Two lamps sit on a bar at each end of a tilting shaft, and this part fixes the bar to the shaft so that neither can slip. The shaft is 25 mm in diameter. Taking the bar's inner face as datum, the shaft has a pocket 6.1 mm across and 4 mm deep, 6 mm inboard. The bar is held by four M5 screws on a 19 mm radius, which reach 10 mm inboard of its face, with the pocket midway between two of them. When the mast is stowed a support comes to within 20 mm of that face. The drive turns the lamps with 8 N·m, and the bar and its lamps weigh up to 100 N. It is fully exposed to the weather. Each product has two, so 1,000 a year.

A short plain ring is enough: 50 mm across, 12 mm thick, bored 25 mm. That leaves 8 mm to the support, and 3.5 mm of metal outside the four M5 threads.

For the drive I use an M6 set screw whose end stands in the shaft's pocket, so the joint does not depend on friction. At a mean radius of 10.5 mm, 8 N·m puts about 760 N on it, or some 38 MPa in shear. Its thread runs in from the rim between two of the M5 threads, at mid-thickness, which leaves 3 mm of metal to each face.

The bare threads and the bore sit in the weather, so the hub is 304 stainless steel, turned, then drilled and tapped. One end of the bore is chamfered to start it on the shaft.

The part in CadQuery (millimetres):

```python
"""Hub. z = 0 is its inboard end, which goes onto the shaft first; the bar's inner face lies on z = 12."""

import cadquery as cq

SHAFT_D = 25
HUB_D = 50
HUB_T = 12

hub = cq.Workplane("XY").circle(HUB_D / 2).circle(SHAFT_D / 2).extrude(HUB_T)
hub = hub.faces("<Z").edges(cq.selectors.RadiusNthSelector(1)).chamfer(1)
hub = hub.faces("<Z").edges(cq.selectors.RadiusNthSelector(0)).chamfer(0.5)

# Screw holes
hub = hub.faces(">Z").workplane().polarArray(19, 45, 360, 4).hole(5)

# Radial hole, through one side of the wall
radial = cq.Workplane("YZ").center(0, HUB_T / 2).circle(6 / 2).extrude(HUB_D / 2)

result = hub.cut(radial)
```
